This part divides a servo's motor space from its gears and carries both. Datum: centre of its lower joint, 65.8 × 30 mm, x toward the motor; the upper joint is at z 5.

Below: the motor's face at z 0.7, x 15.3, with a 6.4 mm boss, M3 threads at y ±8.5 and a 5 mm pinion up to z 5. An angle sensor, 12 × 11 × 5, hangs at x −17.7, by the washer heads of two 2 × 5 mm screws at y ±7.7; it has a 5.5 mm neck, 1.5 high, and its 4 mm shaft passes upward.

Above: a 26.8 mm wheel at x 0, z 2.7 to 3.9, meshes with that pinion; its shaft's bush, 5 × 3, tops out at z 2.6. A 2.97 mm pin stands at x 16, inside a gear hollowed 14.5 wide up to z 10. The output's bearing, 8 bore × 4, starts at z 4.5, x −17.7, and brings 560 N sideways.

Screws of 2.5 mm pass at (±29.4, ±11.5), through 4.7 mm channels below. From the cover above, two 2 mm screws bite into the deck at (−8.6, ±12), and hollow 4.4 mm dowels, 4 long, enter it round the screws at (−29.4, −11.5) and (29.4, 11.5). Greased; 20,000 a year.

So many seats at different heights in one piece call for a moulding, and the side load on the bearing calls for glass: PA6-GF30, with a 1.6 mm floor.

The pin's axis falls almost on the motor's, so it can't stand on the floor. A hood, 9.6 mm outside and 6.5 inside, closes over the pinion and carries a 6.4 mm boss for the pin, which fits inside the hollow gear. The first wheel's 27.2 mm recess cuts a window in the hood, where the teeth meet. The hood's bore also centres the motor's boss.

The bearing slides onto a 7.95 mm post, bored 4.3 for the sensor shaft. At its foot 560 N × 2 mm over 45 mm³ is 25 MPa. Its base, cut back for the first wheel, has six 2.4 mm ribs to the rim.

Below, a walled pocket takes the sensor, and 4.5 mm spigots enter the screw channels to locate the deck.

The part in build123d (millimetres):

```python
"""Gear deck. Z is measured from the servo's underside: the lower joint, the brief's z 0, is at Z = 35.5."""

from typing import NamedTuple
from build123d import *

class Gear(NamedTuple):
    """Involute spur teeth; the profile shift is in modules."""

    module: float
    teeth: int
    shift: float = 0

    @property
    def pitch_d(self):
        return self.module * self.teeth

    @property
    def tip_d(self):
        return self.pitch_d + 2 * self.module * (1 + self.shift)

    @property
    def root_d(self):
        return self.pitch_d - 2 * self.module * (1.25 - self.shift)

    @property
    def half_pitch(self):
        return 180 / self.teeth


class Bearing(NamedTuple):
    """A shielded ball bearing, with the diameters at which its rings' faces end."""

    bore: float
    d: float
    width: float
    inner_ring_d: float
    outer_ring_bore: float


def centres(pinion, wheel):
    return (pinion.pitch_d + wheel.pitch_d) / 2


LENGTH = 65.8
WIDTH = 30
DECK_Z = 35.5
COVER_Z = 40.5
CORNER_R = 1.2
INSIDE_R = 0.5
DRAFT = 0.6
WALL, SKIRT = 1.6, 1.3  # roofs and floors; side walls
LEAD_IN = 0.3
PLAY = 0.1  # a side at the case joints, and at each thrust face of the gears
MOTOR_PINION, FIRST_WHEEL = Gear(0.3, 14, 0.3), Gear(0.3, 88, -0.3)
FIRST_PINION, SECOND_WHEEL = Gear(0.4, 15, 0.3), Gear(0.4, 65, -0.3)
THIRD_PINION, OUTPUT_WHEEL = Gear(0.6, 16, 0.3), Gear(0.6, 43, -0.3)
OUTPUT_X = -centres(THIRD_PINION, OUTPUT_WHEEL)
PIN_X = centres(FIRST_PINION, SECOND_WHEEL)
MOTOR_X = centres(MOTOR_PINION, FIRST_WHEEL)
WHEEL_GAP, THIRD_GAP = 0.5, 0.7  # between faces that pass over each other; 0.2 or more stays when all end play is taken up
FIRST_Z, TRAIN_TOP = 38.2, 51.2
FIRST_WHEEL_T = 1.2
THIRD_WHEEL_T = 3
SECOND_Z = FIRST_Z + FIRST_WHEEL_T + WHEEL_GAP
OUTPUT_TOP = TRAIN_TOP - THIRD_WHEEL_T - THIRD_GAP
DRUM_H = OUTPUT_TOP - SECOND_Z
DRUM_ROOF = 2
SECOND_PINION_Z = SECOND_Z + DRUM_H - DRUM_ROOF
JOURNAL_D = 3  # the smallest bore that can be ground
SHAFT_D = JOURNAL_D - 0.03
BUSH_D, BUSH_L, BUSH_BOSS_D = 5, 3, 6.6
PLASTIC_PRESS, KNURL_BITE = 0.03, 0.05
DECK_BUSH_Z = FIRST_Z - PLAY - BUSH_L
OUTPUT_Z = 40
BEARING = Bearing(8, 16, 4, 10, 14)  # 688ZZ W4, the narrow width
BEARING_PLAY = 0.05
SEAT_R = 0.15
WEB_T = 1.6
DOWEL_D = 4.4
DOWEL_L = 4
DOWEL_PLAY = 0.1
TOP_SCREW_X = -8.6
TOP_SCREW_Y = 12
TOP_SCREW_D = 2
TOP_SCREWS = [(TOP_SCREW_X, side * TOP_SCREW_Y) for side in (1, -1)]
CASE_SCREW_X = 29.4
CASE_SCREW_Y = 11.5
CASE_SCREW_D = 2.5
CASE_SCREWS = [(i * CASE_SCREW_X, j * CASE_SCREW_Y) for i in (-1, 1) for j in (-1, 1)]
DOWELS = CASE_SCREWS[::3]  # a diagonal pair
PILOT, SCREW_PLAY, TIP_ROOM = 0.8, 0.3, 0.6  # pilot hole over screw size; clearance on the diameter, and beyond the tip
MOTOR_D = 24.4
MOTOR_FACE_Z = 36.2
MOTOR_SCREW_Y = 8.5
MOTOR_SCREW_D = 3
POT_L, POT_W, POT_H = 12, 11, 5
POT_NECK_D, POT_NECK_H, POT_SHAFT_D = 5.5, 1.5, 4
POT_SCREW_Y = 7.7
POT_SCREW_D = 2
POT_SCREW_L = 5
POT_Z, POT_CLAMP = MOTOR_FACE_Z - POT_H, 0.25  # the bosses end short, so that the screws' washers bear on its back
CASE_WALL = 2
CASE_LIP = 0.8
REBATE_R = 1.6
RELIEF_Z = 32.3
FLOOR_Z = MOTOR_FACE_Z + WALL
LIP_T, LIP_H, PILOT_LIP_T, PILOT_LIP_H = 1.2, 1.3, 1.1, 1
CORNER_BLOCK, CORNER_BLOCK_R, DOWEL_PAD_D = 6.8, 2, 6.6
SPIGOT_D, SPIGOT_L = 4.5, 4.5
FIRST_RECESS_D = 27.2
HOOD_D, HOOD_BORE, HOOD_ROOM_Z = 9.6, 6.5, 41
PIN_BOSS_D, PIN_Z, PIN_BOSS_TOP = 6.4, 42.2, SECOND_PINION_Z - PLAY
POST_FOOT_D, POST_STEP, DECK_RIB_W, DECK_RIB_ANGLES = 14, 0.5, 2.4, (66, 110, 160)
POCKET_H = 3.5
SCREW_BOSS_D = 4


def above(z):
    return Plane.XY.offset(z)


def outline(z, inset=0, r=CORNER_R):
    """The case's plan at a level, drawn in by inset."""
    with BuildSketch(above(z)) as plan:
        RectangleRounded(LENGTH - 2 * inset, WIDTH - 2 * inset, r)
    return plan.sketch


def discs(z, d, places):
    with BuildSketch(above(z)) as plan:
        with Locations(*places):
            Circle(d / 2)
    return plan.sketch


def tapered(plan, height, angle=DRAFT):
    """A prism on a level sketch, up or down, whose sides lean in by the mould's draft."""
    with BuildPart() as prism:
        for face in plan.faces():
            with BuildPart() as one:
                extrude(face, amount=abs(height), dir=(0, 0, height))
                sides = [f for f in one.faces() if f.bounding_box().size.Z > abs(height) / 2]
                draft(sides, Plane(face.center(), z_dir=(0, 0, height)), angle)
    return prism.part


def nosed(plan, height, angle=0):
    """A lip or spigot on a level sketch, with a lead-in at its free end."""
    with BuildPart() as part:
        if angle:
            add(tapered(plan, height, angle))
        else:
            extrude(plan, amount=height)
        chamfer(part.edges().group_by(Axis.Z)[-1 if height > 0 else 0], LEAD_IN)
    return part.part


def bore(d, z0, z1, places=((0, 0),), lead=LEAD_IN):
    """What a round hole takes away, from its mouth at z0, with a lead-in, to z1."""
    way = 1 if z1 > z0 else -1
    with BuildPart() as plug:
        with BuildSketch(Plane.XZ):
            Polygon((0, z0), (d / 2 + lead, z0), (d / 2, z0 + way * lead), (d / 2, z1), (0, z1), align=None)
        revolve(axis=Axis.Z)
    with BuildPart() as plugs:
        with Locations(*places):
            add(plug.part)
    return plugs.part


def circle_at(edges, d, z):
    """The round edge of that diameter at that level."""
    return [e for e in edges.filter_by(GeomType.CIRCLE) if abs(2 * e.radius - d) < 0.01 and abs(e.arc_center.Z - z) < 0.01]


def corner_blocks(z, size, r):
    """The four squares round the case screws, out into the corners."""
    with BuildSketch(above(z)) as blocks:
        with GridLocations(2 * CASE_SCREW_X + size, 2 * CASE_SCREW_Y + size, 2, 2):
            RectangleRounded(2 * size, 2 * size, r)
    return blocks.sketch


def first_recess():
    """The room of the first wheel, which bites into the deck's hood and post."""
    return tapered(discs(FLOOR_Z, FIRST_RECESS_D, [(0, 0)]), SECOND_PINION_Z - FLOOR_Z, -DRAFT / 2)


def deck_tray():
    """The hollow inside the deck's rim; along the wheels the lip is left out."""
    with BuildSketch(above(FLOOR_Z)) as plan:
        Rectangle(LENGTH - 2 * (SKIRT + PILOT_LIP_T), WIDTH - 2 * (SKIRT + PILOT_LIP_T))
        with Locations((TOP_SCREW_X - SCREW_BOSS_D / 2, 0)):
            Rectangle(CASE_SCREW_X - TOP_SCREW_X, WIDTH - 2 * SKIRT + PLAY, align=(Align.MIN, Align.CENTER))
        add(corner_blocks(0, CORNER_BLOCK, CORNER_BLOCK_R), mode=Mode.SUBTRACT)
    with BuildPart() as tray:
        add(tapered(plan.sketch, COVER_Z + PILOT_LIP_H - FLOOR_Z, -DRAFT))
        fillet(tray.edges().group_by(Axis.Z)[0], INSIDE_R)
    return tray.part


def bearing_post():
    """The post of the lower bearing, on a broad foot with ribs to the rim."""
    post_d, top = BEARING.bore - BEARING_PLAY, OUTPUT_Z + BEARING.width - LEAD_IN
    with BuildSketch(above(FLOOR_Z)) as foot:
        with Locations(*[Pos(OUTPUT_X, 0) * Rot(0, 0, side * angle) for angle in DECK_RIB_ANGLES for side in (1, -1)]):
            Rectangle(WIDTH, DECK_RIB_W, align=(Align.MIN, Align.CENTER))
        with Locations((OUTPUT_X, 0)):
            Circle(POST_FOOT_D / 2)
        Rectangle(LENGTH - 2 * SKIRT + 2 * INSIDE_R, WIDTH - 2 * SKIRT + 2 * INSIDE_R, mode=Mode.INTERSECT)
    with BuildPart() as post:
        extrude(foot.sketch, amount=OUTPUT_Z - POST_STEP - FLOOR_Z)
        extrude(discs(OUTPUT_Z, BEARING.inner_ring_d, [(OUTPUT_X, 0)]), amount=-POST_STEP)
        extrude(discs(OUTPUT_Z, post_d, [(OUTPUT_X, 0)]), amount=top - OUTPUT_Z)
        chamfer(circle_at(post.edges(), post_d, top), LEAD_IN)
        fillet(circle_at(post.edges(), post_d, OUTPUT_Z), SEAT_R)
    return post.part


def deck_ribs():
    """Under the floor: the sensor's pocket, whose walls run on as ribs to the lip and to the centre bush's rib."""
    wall_x, wall_y = POT_L / 2 + PLAY + LIP_T / 2, POT_W / 2 + PLAY + LIP_T / 2
    with BuildSketch(above(MOTOR_FACE_Z)) as grid:
        with Locations((OUTPUT_X - wall_x, 0), (OUTPUT_X + wall_x, 0), (0, 0)):
            Rectangle(LIP_T, WIDTH - 2 * CASE_WALL + LIP_T)
        with Locations((0, wall_y), (0, -wall_y)):
            Rectangle(LENGTH / 2 - CASE_WALL + LIP_T / 2, LIP_T, align=(Align.MAX, Align.CENTER))
    with BuildPart() as ribs:
        extrude(grid.sketch, amount=DECK_Z - LIP_H - MOTOR_FACE_Z)
        with BuildSketch(above(DECK_Z - LIP_H)):
            with Locations((OUTPUT_X, 0)):
                Rectangle(2 * wall_x + LIP_T, 2 * wall_y + LIP_T)
                Rectangle(2 * wall_x - LIP_T, 2 * wall_y - LIP_T, mode=Mode.SUBTRACT)
        extrude(amount=MOTOR_FACE_Z - POCKET_H - DECK_Z + LIP_H)
    return ribs.part


lip_foot, socket_z = DECK_Z - LIP_H, COVER_Z - DOWEL_L - LEAD_IN
with BuildPart() as uprights:
    # Hood over the motor pinion, with the boss of the fixed pin
    add(tapered(discs(FLOOR_Z, HOOD_D, [(MOTOR_X, 0)]), PIN_Z - FLOOR_Z))
    add(tapered(discs(PIN_Z, PIN_BOSS_D, [(PIN_X, 0)]), PIN_BOSS_TOP - PIN_Z))
    add(bearing_post())
    add(first_recess(), mode=Mode.SUBTRACT)
with BuildPart() as deck:
    # Rim, with a lip down into the middle case and one up into the cover, between its corner bosses
    add(tapered(outline(DECK_Z), COVER_Z - DECK_Z))
    add(nosed(outline(DECK_Z, CASE_LIP + PLAY, REBATE_R), -LIP_H))
    add(nosed(outline(COVER_Z, SKIRT + PLAY), PILOT_LIP_H))
    extrude(corner_blocks(COVER_Z, CORNER_BLOCK, CORNER_BLOCK_R), amount=PILOT_LIP_H, mode=Mode.SUBTRACT)
    extrude(outline(lip_foot, CASE_LIP + PLAY + LIP_T), amount=MOTOR_FACE_Z - lip_foot, mode=Mode.SUBTRACT)
    add(deck_tray(), mode=Mode.SUBTRACT)
    add(uprights.part)
    extrude(discs(FLOOR_Z, 2 * BUSH_D, [(0, 0)]), amount=2 * PLAY)
    # Underside: spigots, bosses and ribs
    add(nosed(discs(MOTOR_FACE_Z, SPIGOT_D, CASE_SCREWS), DECK_Z - SPIGOT_L - MOTOR_FACE_Z, DRAFT))
    with BuildSketch(above(MOTOR_FACE_Z)):
        add(discs(0, DOWEL_PAD_D, DOWELS))
        add(outline(0, CASE_LIP + PLAY + LIP_T / 2), mode=Mode.INTERSECT)
    extrude(amount=lip_foot - MOTOR_FACE_Z)
    add(tapered(discs(MOTOR_FACE_Z, SCREW_BOSS_D, TOP_SCREWS), RELIEF_Z + LEAD_IN - MOTOR_FACE_Z))
    with BuildSketch(above(MOTOR_FACE_Z)):
        Circle(BUSH_BOSS_D / 2)
        with Locations((MOTOR_X, 0)):
            Circle(MOTOR_D / 2 + PLAY, mode=Mode.SUBTRACT)
    extrude(amount=lip_foot - MOTOR_FACE_Z)
    pot_screws = [(OUTPUT_X, side * POT_SCREW_Y) for side in (1, -1)]
    add(tapered(discs(MOTOR_FACE_Z, SCREW_BOSS_D + PLAY, pot_screws), POT_CLAMP - POT_H))
    with BuildSketch(Plane.YZ.offset(OUTPUT_X)):
        lip = WIDTH / 2 - CASE_WALL - LEAD_IN
        Polygon((POT_SCREW_Y, MOTOR_FACE_Z), (POT_SCREW_Y, POT_Z + POT_CLAMP), (lip, lip_foot), (lip + LIP_T / 2, lip_foot), (lip + LIP_T / 2, MOTOR_FACE_Z), align=None)
        mirror(about=Plane.YZ)
    extrude(amount=WEB_T / 2, both=True)
    add(deck_ribs())
    # Holes
    add(bore(CASE_SCREW_D + SCREW_PLAY, COVER_Z, DECK_Z - SPIGOT_L, CASE_SCREWS), mode=Mode.SUBTRACT)
    add(bore(DOWEL_D + DOWEL_PLAY, COVER_Z, socket_z, DOWELS), mode=Mode.SUBTRACT)
    add(bore(PILOT * TOP_SCREW_D, FLOOR_Z, RELIEF_Z, TOP_SCREWS), mode=Mode.SUBTRACT)
    add(bore(PILOT * POT_SCREW_D, POT_Z + POT_CLAMP, POT_Z + POT_SCREW_L + TIP_ROOM, pot_screws), mode=Mode.SUBTRACT)
    add(bore(BUSH_D - KNURL_BITE, FLOOR_Z + 2 * PLAY, DECK_BUSH_Z), mode=Mode.SUBTRACT)
    add(bore(SHAFT_D - PLASTIC_PRESS, PIN_BOSS_TOP, PIN_Z, [(PIN_X, 0)]), mode=Mode.SUBTRACT)
    add(tapered(discs(MOTOR_FACE_Z, HOOD_BORE, [(MOTOR_X, 0)]), HOOD_ROOM_Z - MOTOR_FACE_Z), mode=Mode.SUBTRACT)
    extrude(discs(MOTOR_FACE_Z, MOTOR_SCREW_D + SCREW_PLAY, [(MOTOR_X, side * MOTOR_SCREW_Y) for side in (1, -1)]), amount=WALL, mode=Mode.SUBTRACT)
    add(bore(POT_NECK_D + PLAY, MOTOR_FACE_Z, MOTOR_FACE_Z + POT_NECK_H + LEAD_IN, [(OUTPUT_X, 0)]), mode=Mode.SUBTRACT)
    extrude(discs(FLOOR_Z, POT_SHAFT_D + LEAD_IN, [(OUTPUT_X, 0)]), amount=SECOND_PINION_Z - FLOOR_Z, mode=Mode.SUBTRACT)

result = deck.part
```
